One person changes the battery of a pallet shuttle through an opening in its lid, 416 mm wide and 538 mm long. Design the cover, flush with the lid. Measure forward from the cover's rear edge, which lies 1 mm inside the opening. Two friction hinges, 1.2 N·m each, lie on top at 187 mm either side of the centre line; each takes two M4 screws, 25 mm apart and 12 mm from that edge. Their pins lie 5.5 mm above the cover's top. Two cushions carry the front corners, 187 mm to each side and 525 mm forward, 3 mm below the lid's top. The cover must stay where it is left from 60 to 120 degrees, and must open without a tool. A plastic cup, 46 mm across and 18 mm deep, is glued under the finger hole and shuts it from below. The cover bears a hand's weight, never a pallet. Dry, dusty hall; 150 a year.

The hinges decide the material. A 3 mm aluminium sheet of 414 by 536 mm weighs 1.8 kg, and its centre lies 268 mm forward of the hinges' pins and 7 mm below them. At 60 degrees it pulls with 1.8 × 9.81 × (0.268 × 0.5 + 0.007 × 0.87) = 2.5 N·m, just over the two hinges' 2.4, so on those alone the cover could sink from that angle. A third such hinge on the centre line therefore brings the hold to 3.6 N·m. Its two holes in the cover lie 12.5 mm to either side of that line and 12 mm from the rear edge. The lid's designer is asked for two 4.5 mm holes to match, equally far from that line and 12 mm behind the opening. The first cover must still prove that angle. Steel of that thickness would weigh 5.2 kg and, even on three hinges, stay up only from about 76 degrees.

Three millimetres is also the height between the cushions and the lid's top, so the cover lies flush with no folds. It is cut by laser from 5052 and powder coated.

The size leaves a 1 mm gap all round. A 30 mm hole, 460 mm from the rear edge, lets a finger lift it; so near the front, the pull is light. Six 4.5 mm holes take the three hinges' screws.

The model, in CadQuery:

```python
"""Hatch. About the middle of its top face's rear edge."""

import cadquery as cq

CLEAR = {3: 3.4, 4: 4.5, 5: 5.5, 6: 6.6, 8: 9, 10: 11, 12: 12.5, 14: 15}  # clearance holes
HATCH_W, HATCH_FRONT, HATCH_REAR, HATCH_T, HATCH_GAP = 414, -206, 330, 3, 1
FINGER_D, FINGER_Y = 30, -130
TORQUE_HINGE_PX = 25  # screw pitch across the pin
HINGE_X = 187
HINGE_HOLES = TORQUE_HINGE_PX
SIDES = (-1, 1)


def pair(distance, u=0, v=0):
    return [(u + s * distance / 2, v) for s in SIDES]


hatch = (
    cq.Workplane("XY")
    .moveTo(0, (HATCH_FRONT - HATCH_REAR) / 2)
    .rect(HATCH_W, HATCH_REAR - HATCH_FRONT)
    .extrude(-HATCH_T)
    .edges("|Z")
    .fillet(3)
    .faces(">Z")
    .workplane(origin=(0, 0, 0))
    .pushPoints([(0, FINGER_Y - HATCH_REAR)])
    .hole(FINGER_D)
)

hinge_holes = []
for x in (-HINGE_X, 0, HINGE_X):  # two hinges alone would let it sink from 60 degrees
    hinge_holes += pair(HINGE_HOLES, x, (HATCH_GAP - HINGE_HOLES) / 2)
hatch = hatch.faces(">Z").workplane(origin=(0, 0, 0)).pushPoints(hinge_holes).hole(CLEAR[4])

result = hatch
```
